- Contact that carries 35 A from a cable plug's socket to a lead. One pattern must serve line, neutral and earth.
- Datum: the stop face in the housing, which is 5.3 across with a 4 mm opening. Distances in mm along the pin's axis.
- Ahead: a guide hole 3.2 across and 7.5 long (earth 5.5), then an open bore 16 deep. The mating face is 23.5 ahead for live pins and 21.5 for earth. Live tips stay at least 4 behind it.
- The socket takes a 3 mm pin and needs 8 of full diameter within the bore.
- Behind: a holding fork 2.8 thick starts at 1.5. Its seat is 3.3 across, its side mouth 3.0. A chamber 5.7 across follows.
- Lead: 6 mm² fine-stranded copper, crimped.
- Pull on the lead: 80 N.
- About 50 matings; −40 to +60 °C air.
- 300,000 a year.

A round, stepped part at this volume suits turning from 5 mm bar. Brass cuts cleanly, and a soft temper lets the barrel close on the strands without splitting. Silver over nickel keeps contact resistance low.

The 3 mm shank has 7.1 mm², more than the lead, and runs at 5 A/mm². It is 18.5 mm long, so a live tip stands 5 mm behind the face and 9.5 mm of full diameter lies in the bore. The tip is rounded to find the socket.

A collar 4.8 mm across and 1.5 mm long fills the space between stop and fork. The neck behind it is 3.2 mm across, a light snap through the 3.0 mm mouth, and 3 mm long to clear the fork by 0.2 mm.

The barrel is drilled 3.5 mm across and 8.5 mm deep, leaving a 0.65 mm wall. A 1.2 mm side hole near its bottom shows that the strands are home and drains the plating bath.

The model, in FreeCAD:

```python
"""Power pin. A turned crimp pin; its origin is the front of the collar."""

from math import radians, sqrt, tan
import FreeCAD as App
import Part
from FreeCAD import Vector

SEAT_Y = 23.5
PIN_D, TIP_Y, PIN_BREAK = 3, 5, 0.2  # diameter
BARREL_D, PIN_COLLAR, PIN_NECK_D, PIN_NECK, PIN_TAIL = 4.8, 1.5, 3.2, 3, 14.5
CRIMP_D, CRIMP_L, DRILL_POINT, SIGHT_D, SIGHT_Y = 3.5, 8.5, 140, 1.2, 7  # for 6 mm2 to IEC 60228 class 5
CRIMP_DEPTH = CRIMP_L + CRIMP_D / 2 / tan(radians(DRILL_POINT / 2))
PIN_SHANK = SEAT_Y - TIP_Y

r, neck_end = BARREL_D / 2, PIN_COLLAR + PIN_NECK
nose_r = PIN_D / 2
nose = Part.Arc(Vector(0, -PIN_SHANK, 0),
                Vector(nose_r / sqrt(2), nose_r - PIN_SHANK - nose_r / sqrt(2), 0),
                Vector(nose_r, nose_r - PIN_SHANK, 0)).toShape()
points = [(nose_r, nose_r - PIN_SHANK), (PIN_D / 2, 0), (r - PIN_BREAK, 0), (r, PIN_BREAK), (r, PIN_COLLAR),
          (PIN_NECK_D / 2, PIN_COLLAR), (PIN_NECK_D / 2, neck_end), (r, neck_end), (r, PIN_TAIL),
          (CRIMP_D / 2 + PIN_BREAK, PIN_TAIL), (CRIMP_D / 2, PIN_TAIL - PIN_BREAK), (CRIMP_D / 2, PIN_TAIL - CRIMP_L),
          (0, PIN_TAIL - CRIMP_DEPTH), (0, -PIN_SHANK)]
outline = Part.makePolygon([Vector(x, y, 0) for x, y in points])
profile = Part.Face(Part.Wire([nose] + outline.Edges))
pin = profile.revolve(Vector(0, 0, 0), Vector(0, 1, 0), 360)

# Inspection hole: the strands show in it before crimping
pin = pin.cut(Part.makeCylinder(SIGHT_D / 2, BARREL_D, Vector(0, SIGHT_Y, 0)))

result = pin
Part.show(result)
```
